Where the robot's cable bundle leaves the turret, it hangs in a free loop to the swinging lower arm. The start of that loop must be held firmly, or the swing works its way back into the fixed cables.

Measured from the column's axis (x forward, y left), the turret has a flat pad with M6 threads at (−98, −42) and (−84, −62). The pad ends just beyond the second one. The bundle, up to 25 mm thick, is to be held at (−91, −150), with its centre 4 mm above the pad's level. There it heads straight out to the right and 35 degrees down.

Allow for someone pulling on the loop with 200 N. Oil mist and chips are normal. We need 1,500 a year.

The pull sets the thickness. From the outer screw to the tie is 88 mm, so 200 N makes 17.6 N m. At that screw's hole, 26.4 mm of the 33 mm width is left. In 4 mm sheet this gives 250 MPa, which S355 holds; 3 mm would see 444 MPa and bend.

So the bracket is one 4 mm strip, cut by laser, bent once and powder coated. The foot lies on the pad with two 6.6 mm holes and runs out to y = −125. There it bends down by 35 degrees, to a radius of 4 mm, so the bundle lies flat on the tongue in the direction that the loop takes.

The tongue is 26 mm long. Two slots of 4 by 10 mm, 20 mm apart, take a cable tie round the bundle. The free corners are rounded by 5 mm, since the cables move close to them.

The part in build123d (millimetres):

```python
"""Loop bracket. Heights count from the underside of the robot's base, so the turret's pad lies at z = 362."""

from math import acos, sin, tan
from build123d import *

SHEET = 2
BRACKET = 4
CLEAR = {3: 3.4, 4: 4.5, 5: 5.5, 6: 6.6, 8: 9, 10: 11, 12: 13.5, 16: 18}


def outline(corners):
    """A face through corners (x, y) or (x, y, radius)."""
    points = [Vector(c[0], c[1]) for c in corners]
    turns = []
    for k, corner in enumerate(corners):
        here, radius = points[k], corner[2] if len(corner) > 2 else 0
        if not radius:
            turns.append([here])
            continue
        back, on = (points[k - 1] - here).normalized(), (points[(k + 1) % len(points)] - here).normalized()
        half = acos(back.dot(on)) / 2
        crown = here + (back + on).normalized() * (radius / sin(half) - radius)
        turns.append([here + back * (radius / tan(half)), crown, here + on * (radius / tan(half))])
    edges = []
    for turn, following in zip(turns, turns[1:] + turns[:1]):
        if len(turn) == 3:
            edges.append(Edge.make_three_point_arc(*turn))
        edges.append(Edge.make_line(turn[-1], following[0]))
    return Face(Wire(edges))


def oblong(x0, x1, y0, y1, radius=0):
    return [(x0, y0, radius), (x1, y0, radius), (x1, y1, radius), (x0, y1, radius)]


def disc(d, x=0, y=0):
    return Pos(x, y) * Face(Wire.make_circle(d / 2))


def level(z):
    return Plane.XY.offset(z)


def panel(plane, corners, holes=(), windows=(), t=SHEET):
    """A flat of sheet on a plane, with holes (d, x, y) and windows."""
    face = Face(outline(corners).outer_wire(), [disc(*hole).outer_wire() for hole in holes] + [outline(window).outer_wire() for window in windows])
    extrude(plane * face, t, dir=plane.z_dir)


def fold(plane, start, end, angle, t=SHEET):
    """Bends the sheet up (or down) along a flat's edge, which has the metal on its left. Gives the next flat's plane: x along the edge, y away from it."""
    a, b = plane.from_local_coords(start), plane.from_local_coords(end)
    hinge = Axis(a + plane.z_dir * (2 * t if angle > 0 else -t), (a - b) * angle)
    revolve(Face(Wire.make_polygon([a, b, b + plane.z_dir * t, a + plane.z_dir * t])), hinge, abs(angle))
    swing = Axis((0, 0, 0), hinge.direction)
    return Plane(hinge.position + (b - hinge.position).rotate(swing, abs(angle)), a - b, plane.z_dir.rotate(swing, abs(angle)))


LOOP_SCREWS = [(-98, -42, 362), (-84, -62, 362)]


def tie_slots(x, y, apart):
    """Two slots for a cable tie round a bundle that runs along the flat's y."""
    return [oblong(x + off - 2, x + off + 2, y - 5, y + 5, 1) for off in (-apart / 2, apart / 2)]


LOOP_X, LOOP_KNEE, LOOP_DROP = -91, -125, 35

with BuildPart() as bracket:
    foot = level(LOOP_SCREWS[0][2])
    panel(foot, [(LOOP_X - 17, LOOP_KNEE), (LOOP_X + 16, LOOP_KNEE), (LOOP_X + 16, -33, 8), (LOOP_X - 17, -33, 5)], [(CLEAR[6], x, y) for x, y, _ in LOOP_SCREWS], t=BRACKET)
    tongue = fold(foot, (LOOP_X - 17, LOOP_KNEE), (LOOP_X + 16, LOOP_KNEE), -LOOP_DROP, BRACKET)
    panel(tongue, [(0, 0), (33, 0), (33, 26, 5), (0, 26, 5)], windows=tie_slots(16.5, 16, 20), t=BRACKET)

result = bracket.part
```
